- Closes the battery bay in the belly of a toy quadcopter; opened after every flight.
- Opening must need a tool, and no small piece may come loose.
- Datum: floor, aircraft's centre, nose −y. Belly skin z 15.5, wall 0.9.
- Opening: 28.4 wide, y −32.2 to 27.2, with a round-ended ear 8.7 wide reaching y −40.
- Rear edge: slot 10.8 wide, z 16.35 to 18.35, reaching y 30.5.
- Front: M2 brass insert at (0, −35.7), lower face z 18.1, in a 6.6 well.
- Cell: 25 wide, y −17 to 25.4, underside z 19, long edges rounded, pressed by 4 mm foam stuck to the door.
- Connector: 16 × 4.6, centred at (0, −28.2), underside z 18.9.
- Nothing below z 12.
- Number: 100,000 yearly.

Frequent opening and the need for a tool point to one hook and one screw. An ABS tongue, 10 mm wide and 1.2 mm thick, reaches 2 mm into the rear slot. At the front a necked M2 screw runs in the insert. Its thread is driven once through a 1.7 mm hole. After that the 1.5 mm neck turns freely and the thread keeps the screw in the door.

The plate is 1.1 mm thick, follows the belly and stands 0.2 mm proud of it, with 0.2 mm of gap round the edge. Two long ribs stiffen it. They run under the cell's rounded edges and stop about 1 mm short of it, so the foam does the pressing. A cross rib, 0.25 mm below the connector, keeps that in its place.

Three finger ribs outside help to pull the door off. They reach down to z 13.8, inside the limit.

The model, in build123d:

```python
"""Battery door."""

import math
from bisect import bisect
from itertools import accumulate
from build123d import *

SEAM = 24  # height at which the shells meet
BELLY = 15.5
WALL = 0.9
DRAFT = 0.7  # degrees, on ribs and bosses
PLAY = 0.25  # between mouldings that only drop into each other
FUSELAGE_PLAN = [(0, -63), (6.5, -62.9), (12.3, -62.3), (15.9, -60.4), (17.7, -56), (18.6, -47.5), (19.7, -36), (20.5, -22), (20.4, -6), (19.5, 9), (18, 22), (16.2, 31),
                 (13.8, 37.5), (10.2, 41.3), (5.4, 43), (0, 43.5)]
FUSELAGE_LEVELS = [(BELLY, -52, 30, 15.8), (16.2, -56.5, 34.5, 17.7), (18, -60.3, 39.3, 19.4), (21, -62.4, 42.5, 20.3), (SEAM, -63, 43.5, 20.5), (27.5, -62.4, 43.3, 20.3),
                   (30.5, -60, 42.9, 20.1), (33.5, -54.5, 42.2, 19.8), (36, -46, 41, 19.2), (38.4, -37, 38.6, 18.4), (40.1, -27, 31, 16.5), (41, -15, 17, 9.5)]
SHOULDER_FLARE = 0.32  # the higher a level, the more it widens toward the nose
BAY_FRONT = -31
BAY_REAR = 26
CONNECTOR_SIZE = (16, 4.6, 7.4)
CONNECTOR_AT = (0, -28.2, 22.6)
DOOR_WIDTH = 28
DOOR_FRONT = BAY_FRONT - 1
DOOR_REAR = BAY_REAR + 1
DOOR_THICK = 1.1
DOOR_RIB = 1
TONGUE_WIDTH = 10
TONGUE_OUT = 2.2
TONGUE_THICK = 1.2
DOOR_SCREW_Y, DOOR_SCREW_Z, DOOR_CUP_D, DOOR_HOLE = DOOR_FRONT - 3.7, 17.1, 6.2, 1.7  # its thread is driven once through the hole, which then keeps the neck
INSERT_Z = DOOR_SCREW_Z + DOOR_RIB
GRIP_Y, GRIP_WIDTH, GRIP_PROUD = (-20.3, -17.3, -14.3), 25, 1.7  # finger ribs on the door
DOOR_RIB_X, DOOR_RIB_SPAN, DOOR_RIB_HIGH = 12.2, (-30, 22), 1.9  # under the rounded edges of the cell


def evenly(rows, count):
    """Rows at even steps, on curves that pass through the given ones and never overshoot them."""
    steps = [math.hypot(b[0] - a[0], max(abs(v - u) for u, v in zip(a[1:], b[1:])) / 2) for a, b in zip(rows, rows[1:])]
    rates = [[(v - u) / h for u, v in zip(a, b)] for a, b, h in zip(rows, rows[1:], steps)]
    slopes = [rates[0], *([2 * p * q / (p + q) if p * q > 0 else 0 for p, q in zip(a, b)] for a, b in zip(rates, rates[1:])), rates[-1]]
    run, out = [0, *accumulate(steps)], []
    for i in range(count):
        s = run[-1] * i / (count - 1)
        k = min(bisect(run, s), len(steps)) - 1
        t, h = (s - run[k]) / steps[k], steps[k]
        out.append([(1 + 2 * t) * (1 - t) ** 2 * a + t * (1 - t) ** 2 * h * p + t * t * (3 - 2 * t) * b + t * t * (t - 1) * h * q
                    for a, b, p, q in zip(rows[k], rows[k + 1], slopes[k], slopes[k + 1])])
    return out


def lofted(rings, along, depth=0):
    """A smooth solid through closed rings of points, sunk by depth under their surface. The rings run anticlockwise about along."""
    def sunk(i, j):
        here, ring = rings[i][j], rings[i]
        around = (ring[(j + 1) % len(ring)] - here).normalized() + (here - ring[j - 1]).normalized()
        onward = rings[min(i + 1, len(rings) - 1)][j] - rings[max(i - 1, 0)][j]
        return here - around.cross(onward).normalized() * depth

    grid = [[sunk(i, j) for j in range(len(ring))] for i, ring in enumerate(rings)]
    for end, inward in ((0, 1), (-1, -1)):  # both ends stay flat
        level = inward * max(inward * p.dot(along) for p in grid[end])
        grid[end] = [p + along * (level - p.dot(along)) for p in grid[end]]
    middle = rings[len(rings) // 2]
    knots = [0, *accumulate((b - a).length ** 0.75 for a, b in zip(middle, middle[1:] + middle[:1]))]
    return Solid.make_loft([Wire([Edge.make_spline(ring, periodic=True, parameters=knots)]) for ring in grid])


def both_sides(plan):
    return plan + [(-x, y) for x, y in plan[-2:0:-1]]


def stacked(plan, levels, depth, count, flare=0):
    """A body of level outlines, each the plan scaled to its nose, tail and width."""
    nose, tail, half = plan[0][1], plan[-1][1], max(x for x, _ in plan)
    unit = [(x / half, (y - nose) / (tail - nose)) for x, y in both_sides(plan)]
    wider = lambda z, aft: 1 + flare * (max(z - SEAM, 0) / (levels[-1][0] - SEAM)) ** 3 * (1 - aft) ** 2
    rings = [[Vector(x * w * wider(z, aft), y0 + aft * (y1 - y0), z) for x, aft in unit] for z, y0, y1, w in evenly(levels, count)]
    return lofted(rings, Vector(0, 0, 1), depth)


def fuselage(depth):
    return stacked(FUSELAGE_PLAN, FUSELAGE_LEVELS, depth, 24, SHOULDER_FLARE)


def belly(rise):
    """The fuselage raised by rise: the door and its frame follow its underside."""
    return Pos(0, 0, rise) * fuselage(0)


def pin(d, z0, z1, at=(0, 0)):
    """A short round feature without draft."""
    return Solid.make_cylinder(d / 2, abs(z1 - z0), Plane((*at, min(z0, z1))))


def rib(length, width, z0, z1, at=(0, 0), draft=DRAFT):
    """A block, length by width at z0, that widens by the draft toward z1."""
    more = 2 * abs(z1 - z0) * math.tan(math.radians(draft))
    return Solid.make_loft([Wire.make_rect(length + m, width + m, Plane((*at, z))) for m, z in ((0, z0), (more, z1))], ruled=True)


def door_blank(grow, rise):
    """The door's outline, from under the belly to rise above its surface."""
    with BuildPart() as blank:
        with BuildSketch(Plane.XY.offset(BELLY - 1)):
            with Locations((0, (DOOR_FRONT + DOOR_REAR) / 2)):
                RectangleRounded(DOOR_WIDTH + 2 * grow, DOOR_REAR - DOOR_FRONT + 2 * grow, 1.5 + grow)
            with Locations((0, DOOR_SCREW_Y + 2.5)):
                SlotCenterToCenter(5, DOOR_CUP_D + 2.1 + 2 * grow, rotation=90)  # ear for the screw
        extrude(amount=6)
        add(belly(rise), mode=Mode.SUBTRACT)
    return blank.part


top, screw = BELLY + WALL, (0, DOOR_SCREW_Y)
with BuildPart() as door:
    add(door_blank(0, WALL))
    add(belly(WALL - DOOR_THICK), mode=Mode.INTERSECT)
    front, rear = DOOR_RIB_SPAN
    add([rib(DOOR_RIB, rear - front, top + DOOR_RIB_HIGH, top - 0.3, (side * DOOR_RIB_X, (front + rear) / 2)) for side in (1, -1)])
    add(rib(CONNECTOR_SIZE[0] - 2, DOOR_RIB, CONNECTOR_AT[2] - CONNECTOR_SIZE[2] / 2 - PLAY, top - 0.3, CONNECTOR_AT[:2]))  # shuts the connector's pocket
    with Locations((0, DOOR_REAR - 1.2, top)):
        Box(TONGUE_WIDTH, 1.2 + TONGUE_OUT, TONGUE_THICK, align=(Align.CENTER, Align.MIN, Align.MIN))
    chamfer(door.edges().group_by(Axis.Y)[-1].sort_by(Axis.Z)[0], 0.3)
    add(pin(DOOR_CUP_D, top, INSERT_Z, screw))
    add([pin(DOOR_CUP_D - 2 * DOOR_RIB, top - DOOR_THICK, DOOR_SCREW_Z, screw), pin(DOOR_HOLE, BELLY, INSERT_Z, screw)], mode=Mode.SUBTRACT)
    with BuildSketch(Plane.XY.offset(BELLY)):
        with Locations(*[(0, y) for y in GRIP_Y]):
            SlotOverall(GRIP_WIDTH, 1.2)
    extrude(amount=-GRIP_PROUD, taper=5)

result = door.part
```
